- Swinging arm that carries one driven wheel of a 65 kg robot.
- Datum: wheel axis; x forward, heights from the axis (mm).
- Pivot: a 12 bar at x 100, 30 below, fixed by two upright 4 pins, 14 apart. Bushes leave 30.2 for the arm.
- Inner face: gearhead with a 50 pilot and four M5 threads on 70, at 45 degrees. Outer face: bearing housing with a 50 spigot, 6 deep, on the same screws.
- A coupling screw at mid-width, square to the axis, needs a 2 mm key from above or below.
- Spring, 30 across, presses down at x −65, 6 above the axis, around an upright 9.9 post. Rubber stops of 20 diameter on the post face the arm from 23 above and 22.6 below.
- Swing: 5.5 degrees each way.
- Worst case: 640 N on the wheel against a stop, and 29 N m at the pivot.
- 80 a year, used left and right.

The gearhead and the wheel bearings must share one axis, and that axis must lie parallel to the pivot. So the arm is milled from S235 bar, with the 50 mm and 12 mm bores cut in one set-up. Pilot and spigot enter the same through bore from both faces, so they share its axis.

It is 30 mm thick, which leaves 0.2 mm of play between the bushes. The outline is symmetrical through the thickness, so one part serves both sides.

The tail is 12 mm high and centred on the axis, which gives the spring its seat and about 17 mm to each stop. A stop takes 640 x 100 / 165 = 388 N. At the tail's root that bends 388 x 31 / 720 = 17 MPa. A 21 x 12 mm slot lets the tail tilt around the upright post.

Two 6 mm holes, from above and below, let the key reach the coupling screw. Two 4 mm holes through the nose take the pivot's pins.

The part in CadQuery (millimetres):

```python
"""Drive arm. Its Y points down, on both sides of the robot, and its Z runs level, along the wheel axis.
The helpers speak of the arm as it lies on its face: there Z is up, and X and Y are level."""

import cadquery as cq

SPRING_PIN = (4, 22)
WHEEL_D = 184
AXLE_Z = WHEEL_D / 2
PIVOT_X, PIVOT_Z, PIVOT_BOSS = 100, 62, 13
SPRING_X = -65
ARM_IN = 143
ARM_T = 30
ARM_HALF = 34
ARM_TAIL = 12
ARM_SLOT = (21, 12)
GEAR_PILOT = 50
GEAR_PCD = 70
BAR_D = 12
CROSS_PIN_PITCH = 14
EDGE = 0.5  # lead-in chamfer
AXLE_SCREW_Y = 158
CLEAR = {3: 3.4, 4: 4.5, 5: 5.5, 6: 6.6, 8: 9}  # clearance holes


def span(width, middle=0):
    return middle - width / 2, middle + width / 2


ARM_PIVOT = PIVOT_X, AXLE_Z - PIVOT_Z

nose, tail, (top, bottom) = PIVOT_X + PIVOT_BOSS, SPRING_X - 20, span(2 * PIVOT_BOSS, ARM_PIVOT[1])
back = [(-ARM_HALF, ARM_HALF), (-ARM_HALF, ARM_TAIL / 2), (tail, ARM_TAIL / 2)]
outline = [
    (ARM_HALF, -ARM_HALF),
    (nose, top),
    (nose, bottom),
    (PIVOT_X - 8, bottom),
    (ARM_HALF, ARM_HALF),
    *back,
    *((x, -y) for x, y in back[::-1]),
]

part = cq.Workplane("XY").polyline(outline).close().extrude(ARM_T)
part = part.edges("|Z").edges("not <X").fillet(9)
part = part.edges("|Z").edges("<X").fillet(2)

part = (
    part.faces(">Z")
    .workplane(origin=(0, 0, 0))
    .hole(GEAR_PILOT)
    .pushPoints([ARM_PIVOT])
    .hole(BAR_D)
)
part = part.edges("%CIRCLE").filter(lambda e: e.IsClosed()).chamfer(EDGE)
part = (
    part.faces(">Z")
    .workplane(origin=(0, 0, 0))
    .polarArray(GEAR_PCD / 2, 45, 360, 4)
    .hole(CLEAR[5])
)

spring_slot = (
    cq.Workplane("XZ", origin=(SPRING_X - 1, 0, ARM_T / 2))
    .slot2D(*ARM_SLOT)
    .extrude(ARM_TAIL / 2, both=True)
)
key_holes = (
    cq.Workplane("XZ", origin=(0, 0, AXLE_SCREW_Y - ARM_IN))
    .circle(6 / 2)
    .extrude(ARM_HALF, both=True)
)
pin_holes = (
    cq.Workplane("XZ", origin=(PIVOT_X, bottom, 0))
    .pushPoints([(0, z) for z in span(CROSS_PIN_PITCH, ARM_T / 2)])
    .circle(SPRING_PIN[0] / 2)
    .extrude(3 * PIVOT_BOSS)
)

result = part.cut(spring_slot).cut(key_holes).cut(pin_holes)
```
